The foot of a six-axis welding robot stands on four M16 anchors on a 260 mm square and carries the slewing reducer, whose flange lies 123 mm above the floor (twelve M8 on 170 mm), with a 154 mm body 12 mm long below it and gears needing 69 mm radius down to 94 mm. The turret turns round it with a 292 mm bore down to 174 mm height, widened to 307 mm from there to its lower edge at 169 mm, and its stop dog reaches down to 154 mm outside 153.5 mm radius; a seal of 287 mm bore sits at 166 to 174 mm, and a stop pin of 20 × 55 mm stands 167 mm behind the axis, its top at 167 mm. Cables up to 24 mm thick roll inside at 120 mm radius and leave through a 278 × 135 mm plate, 242 mm behind the axis (six M5, at 0 and ±128 mm across, 14 and 135 mm up), beside a grease pipe at 100 mm height; peaks are 1,500 N m tilting and 700 N m slewing, an overrun at full speed strikes the stop pin with 75 kN, and 3,000 are needed yearly. Two cable clips (M4, at 106 mm radius, 28° to each side of the rear) and an earth screw (M4, 120 mm behind the axis) sit inside at 19 mm height, 12 mm dowels place the foot on 200 × 264 mm, and a 4 mm gauge pin enters the front at 138 mm.

The part has to hold a reducer rigidly and still leave a ring of free space round it for moving cables. I put a pedestal 192 mm across inside a drum whose walls thin from 8 mm at the floor to 7 mm at the rim, which leaves 44 mm between them at the floor and 42 mm at the pedestal's top for the 24 mm cable. The pedestal is hollow from below, with 10 mm walls, so that it does not become one heavy lump.

Tilting towards a corner puts 1,500 / 0.368 = 4.1 kN on one anchor, which a foot 17 mm thick under the anchors takes easily. No joint carries this part's weight, so ductile iron is the cheap, stiff choice. Sand casting with cores forms both rooms.

The drum rises to 176 mm, inside the turret's bore, and gives the seal its 287 mm seat. The rear box stops at 142 mm, 12 mm under the turret's dog. Its stop boss holds the pin 35 mm deep. An overrun turns the foot with 75 × 0.167 = 12.5 kN m, or 12.5 / (4 × 0.184) = 17 kN sideways on each anchor, while an M16 bolt of class 8.8 shears at about 75 kN. The boss and the 9 mm roof that carries it are not yet worked out for that blow; this must be done before the pattern is made. Three 6.6 mm holes drain the floor, and channels under the foot lead the water out.

The model, in CadQuery:

```python
"""Base."""

import math
import cadquery as cq

DRAFT = 1.2  # on the upright walls of sand castings
STOCK = 2.5  # left on cast faces that are machined
LEAD_IN = 0.4
GAUGE_PIN = 4  # the home gauge's pins
PITCH = {3: 0.5, 4: 0.7, 5: 0.8, 6: 1, 8: 1.25, 10: 1.5, 16: 2}
CLEAR = {3: 3.4, 4: 4.5, 5: 5.5, 6: 6.6, 8: 9, 10: 11, 16: 18}


def polar(radius, angle):
    return radius * math.cos(math.radians(angle)), radius * math.sin(math.radians(angle))


def grid(width, height):
    return [(i * width / 2, j * height / 2) for i, j in ((-1, -1), (1, -1), (1, 1), (-1, 1))]


def panel(width, height, radius):
    return cq.Sketch().rect(width, height).vertices().fillet(radius)


def outline(work, corners):
    """A closed wire through corners (u, v) or (u, v, radius)."""
    spots, runs = [cq.Vector(*c[:2]) for c in corners], []
    for k, here in enumerate(spots):
        radius = corners[k][2] if len(corners[k]) > 2 else 0
        if not radius:
            runs.append([(here.x, here.y)])
            continue
        a, b = (spots[k - 1] - here).normalized(), (spots[(k + 1) % len(spots)] - here).normalized()
        half = a.getAngle(b) / 2
        leg = radius / math.tan(half)
        run = here + a * leg, here + (a + b).normalized() * (radius / math.sin(half) - radius), here + b * leg
        runs.append([(p.x, p.y) for p in run])
    work = work.moveTo(*runs[-1][-1])
    for run in runs:
        work = work.lineTo(*run[0])
        if len(run) > 1:
            work = work.threePointArc(run[1], run[2])
    return work.close()


def spun(corners):
    """A body of revolution through corners (radius, level) or (radius, level, rounding)."""
    return outline(cq.Workplane("XZ"), corners).revolve(360, (0, 0, 0), (0, 1, 0))


def boss(start, end, d, spot, stock=0, draft=3):
    """A round boss that is d across at its end, before the stock is milled off."""
    depth, slope = abs(end - start), math.tan(math.radians(draft))
    r = d / 2 + stock * slope
    way = cq.Vector(0, 0, 1 if end > start else -1)
    return cq.Solid.makeCone(r + depth * slope, r, depth, cq.Vector(*spot, start), way)


def tapped(body, plane, size, depth, spots):
    """Tapped holes, with the core drilled two pitches deeper."""
    pitch = PITCH[size]
    return body.copyWorkplane(plane).pushPoints(spots).cboreHole(size - pitch, size, depth, depth + 2 * pitch)


J1_BODY, J1_RING, J1_RING_COUNT = 154, 170, 12
J1_MODULE, J1_PINION, J1_WHEEL = 1.25, 18, 45
RING_BACK = 42
CASE_BACK = 54
GEAR_ROOM = 74
GEAR_ROOM_R = math.ceil(J1_MODULE * (J1_PINION + J1_WHEEL) / 2 + J1_MODULE * (J1_WHEEL + 2) / 2 + 2.5)
STOP_PIN_D, STOP_SOCKET, STOP_PRESS, STOP_BOSS = 20, 35, 0.04, 42
EARTH_PAD = 13

FOOT, FOOT_HIGH, ANCHORS, DOWELS = 300, 18, grid(260, 260), grid(200, 264)
DRUM_R, DRUM_TOP, BASE_WALL, BASE_PARTING = 148, 176, 8, 7
BOX_BACK, BOX_FRONT, BOX_HALF, NECK_HALF, BOX_TOP = -242, -168, 142, 104, 142
J1_LEVEL = 165  # the carrier's face
PEDESTAL_R, BASE_FLOOR, BASE_CLIP_LEVEL = 96, 12, 19
J1_STOP, J1_STOP_LEVEL = (-167, 0), BOX_TOP + 5
BOX_SCREWS = [(y, z) for y in (-128, 0, 128) for z in (14, 135)]
BASE_CLIPS = {"main": polar(106, 152), "weld": polar(106, 208)}
EARTH_STUD = polar(120, 180)
J1_INLET = (0, 100)
DRUM_PLUG = (0, 60)
BASE_DRAINS = [polar(118, angle) for angle in (-90, 0, 90)]


def box_outline(level, inset):
    half = [
        (-60, NECK_HALF - inset, 0),
        (BOX_FRONT - inset, NECK_HALF - inset, 10 + inset),
        (BOX_FRONT - inset, BOX_HALF - inset, 12 - inset),
        (BOX_BACK, BOX_HALF - inset, 0),
    ]
    return outline(cq.Workplane(origin=(0, 0, level)), half + [(x, -y, r) for x, y, r in half[::-1]]).val()


def box_room(start, end, half, low, high, radius):
    """A rounded room along X."""
    return (
        cq.Workplane("YZ", origin=(start, 0, (low + high) / 2))
        .rect(2 * half, high - low)
        .extrude(end - start)
        .edges("|X")
        .fillet(radius)
    )


# foot, drawn both ways from the parting of the sand mould
foot = (
    cq.Workplane("XY", origin=(0, 0, BASE_PARTING))
    .placeSketch(panel(FOOT, FOOT, 14))
    .extrude(FOOT_HIGH + 1 - BASE_PARTING, taper=DRAFT)
    .faces(">Z")
    .edges()
    .fillet(4)
)
foot = foot.union(
    cq.Workplane("YX", origin=(0, 0, BASE_PARTING)).placeSketch(panel(FOOT, FOOT, 14)).extrude(BASE_PARTING, taper=DRAFT)
)
# channels under the drain holes
channel = [(-27.5, 0), (-22.5, 5), (22.5, 5), (27.5, 0)]
for plane in ("XZ", "YZ"):
    foot = foot.cut(cq.Workplane(plane).polyline(channel).close().extrude(FOOT, both=True))

drum = spun([
    (0, BASE_PARTING), (DRUM_R, BASE_PARTING), (DRUM_R - 3, 146), (DRUM_R - 4, 148),
    (DRUM_R - 4.6, DRUM_TOP, 2), (0, DRUM_TOP),
])

# blends the drum into the foot
cove = spun([
    (0, FOOT_HIGH), (DRUM_R + 8, FOOT_HIGH), (DRUM_R + 8, FOOT_HIGH + 0.8),
    (DRUM_R - 0.2, FOOT_HIGH + 0.8, 7), (DRUM_R - 1, FOOT_HIGH + 10), (0, FOOT_HIGH + 10),
]).intersect(cq.Workplane("XY").rect(FOOT - 9, FOOT - 9).extrude(40, taper=DRAFT))

box_inset = (BOX_TOP - BASE_PARTING) * math.tan(math.radians(DRAFT))
box = (
    cq.Workplane(obj=cq.Solid.makeLoft([box_outline(BASE_PARTING, 0), box_outline(BOX_TOP, box_inset)], True))
    .faces(">Z")
    .edges("not (<X or >X)")
    .fillet(2)
)

shoulders = (
    cq.Workplane("XY", origin=(-115, 0, BASE_PARTING))
    .placeSketch(panel(70, 226, 12))
    .extrude(128 - BASE_PARTING, taper=DRAFT)
    .faces(">Z")
    .edges()
    .fillet(7)
)

skin = (
    foot.union(drum)
    .union(cove)
    .union(box)
    .union(shoulders)
    .union(cq.Workplane(obj=boss(BOX_TOP - 2, J1_STOP_LEVEL, STOP_BOSS, J1_STOP, STOCK)))
)

# gear room, J1 case pilot with its lead-in, pedestal and cable room
top, inner = J1_LEVEL - RING_BACK, DRUM_R - BASE_WALL
gear_floor, case_floor = J1_LEVEL - GEAR_ROOM, J1_LEVEL - CASE_BACK - 1
room = spun([
    (0, gear_floor), (GEAR_ROOM_R, gear_floor, 5), (GEAR_ROOM_R, case_floor),
    (J1_BODY / 2, case_floor), (J1_BODY / 2, top - LEAD_IN), (J1_BODY / 2 + LEAD_IN, top),
    (PEDESTAL_R, top), (PEDESTAL_R, BASE_FLOOR, 5), (inner, BASE_FLOOR, 5),
    (inner - 4, DRUM_TOP + 25), (0, DRUM_TOP + 25),
])
room = (
    room.union(box_room(-190, -100, 92, BASE_FLOOR + 3, BOX_TOP - 9, 8))
    .union(box_room(BOX_BACK + 16, BOX_FRONT - 10, 131, BASE_FLOOR + 3, BOX_TOP - 9, 8))
    .union(box_room(BOX_BACK - 30, BOX_BACK + 20, 126, 21, 128, 12))
)
room = room.cut(boss(BOX_TOP, J1_STOP_LEVEL - STOP_SOCKET - 4, STOP_BOSS - 6, J1_STOP))
for spot in BASE_CLIPS.values():
    room = room.cut(boss(BASE_FLOOR - 2, BASE_CLIP_LEVEL, 13, spot))
room = room.cut(boss(BASE_FLOOR - 2, BASE_CLIP_LEVEL, EARTH_PAD, EARTH_STUD, STOCK))

hollow = spun([(0, 0), (PEDESTAL_R - 9.4, 0), (PEDESTAL_R - 10, gear_floor - 9, 12), (0, gear_floor - 9)])

base = skin.cut(room).cut(hollow)

# drain holes
base = base.copyWorkplane(cq.Workplane(origin=(0, 0, 15))).pushPoints(BASE_DRAINS).hole(6.6)
# anchor holes and their seats
base = base.copyWorkplane(cq.Workplane(origin=(0, 0, FOOT_HIGH + 3))).pushPoints(ANCHORS).cboreHole(CLEAR[16], 32, 4)
# dowel holes
base = base.copyWorkplane(cq.Workplane(origin=(0, 0, FOOT_HIGH + 2))).pushPoints(DOWELS).hole(12)
# J1 case screws
ring_spots = [polar(J1_RING / 2, (k + 0.5) * 360 / J1_RING_COUNT) for k in range(J1_RING_COUNT)]
base = tapped(base, cq.Workplane(origin=(0, 0, top)), 8, 16, ring_spots)
# J1 stop socket
socket = STOP_PIN_D - STOP_PRESS
base = (
    base.copyWorkplane(cq.Workplane(origin=(0, 0, J1_STOP_LEVEL)))
    .pushPoints([J1_STOP])
    .cskHole(socket, socket + 2 * LEAD_IN, 90, STOP_SOCKET)
)
# earth screw
base = tapped(base, cq.Workplane(origin=(0, 0, BASE_CLIP_LEVEL)), 4, 6.5, [EARTH_STUD])
# plate screws
base = tapped(base, cq.Workplane("ZY", origin=(BOX_BACK, 0, 0)), 5, 11, [(z, y) for y, z in BOX_SCREWS])
# grease inlet
base = tapped(base, cq.Workplane("ZY", origin=(-PEDESTAL_R, *J1_INLET)), 10, 31, [(0, 0)])
# cable room plug
base = tapped(base, cq.Workplane("ZX", origin=(DRUM_PLUG[0], DRUM_R, DRUM_PLUG[1])), 10, 12, [(0, 0)])
# clip screws
base = tapped(base, cq.Workplane(origin=(0, 0, BASE_CLIP_LEVEL)), 4, 9, list(BASE_CLIPS.values()))
# J1 home hole
base = base.cut(
    cq.Workplane("XZ", origin=(DRUM_R - 2.5, 0, 138))
    .polyline([(0, 0), (0, GAUGE_PIN / 2), (-5, GAUGE_PIN / 2), (-5 - GAUGE_PIN / 4, 0)])
    .close()
    .revolve(360, (0, 0, 0), (1, 0, 0))
)

result = base
```
